Equipment hangs above and below a round carbon tube in a crash-tolerant drone. It is held by pairs of half clamps, one above the tube and one below, at two places. This is the half clamp; 20 are needed a year.

Datum: the tube's axis, y along the tube, z away from it.
- Tube: 12 mm outside.
- A 2.5 mm cross pin stands out of the tube along z and ends at z = 10. It sets place and angle.
- The equipment's flat face bears at z = 11.
- Two M3 screws run right through both halves at x = ±9.5, and their tension must reach the tube.
- In an end-on landing from 1 m the battery pushes along the tube with 450 N, shared by two of these. In a flat landing they share an estimated 300 N across it.
- Dry indoor use.

This is a plain block with a round seat, so a desktop printer makes it in PETG, solid, lying on its back with the seat upward and no supports.

The block is 28 mm wide and 8 mm long. It starts 0.5 mm from the tube's centre plane, so two halves leave a 1 mm gap and the screws squeeze the tube, not each other. Between seat and screw hole there is 1.8 mm of wall.

Friction alone shouldn't have to hold the endways blow, so the pin does. It runs in a 2.7 mm hole and bears over the 4 mm between the tube's surface and its own end: 225 / (4 x 2.5) = 22 MPa, about half of what solid PETG stands. The two edges of the seat are chamfered by 0.5 mm.

The model, in CadQuery:

```python
"""Saddle. Half a clamp along Y. The origin is on the tube's axis."""

import cadquery as cq

TUBE_D = 12
TUBE_R = TUBE_D / 2
M3_HOLE = 3.4
LEAD_IN = 0.5
PIN_ROOM = 2.7
SADDLE_W, SADDLE_T, SADDLE_H, SADDLE_GAP = 28, 8, 11, 1
SADDLE_X = 9.5
SADDLE_CORNER = 2

tube = cq.Workplane("XZ").circle(TUBE_R).extrude(SADDLE_W / 2, both=True)

saddle = (
    cq.Workplane("XY", origin=(0, 0, SADDLE_GAP / 2))
    .rect(SADDLE_W, SADDLE_T)
    .extrude(SADDLE_H - SADDLE_GAP / 2)
    .edges("|Z")
    .fillet(SADDLE_CORNER)
    .cut(tube)
)
saddle = (
    saddle.edges("|Y")
    .edges(cq.selectors.BoxSelector((-TUBE_R, -SADDLE_T, 0), (TUBE_R, SADDLE_T, SADDLE_GAP)))
    .chamfer(LEAD_IN)
)
saddle = (
    saddle.faces(">Z")
    .workplane(origin=(0, 0, SADDLE_H))
    .pushPoints([(-SADDLE_X, 0), (SADDLE_X, 0)])
    .hole(M3_HOLE)
    .faces(">Z")
    .workplane(origin=(0, 0, SADDLE_H))
    .hole(PIN_ROOM)
)

result = saddle
```
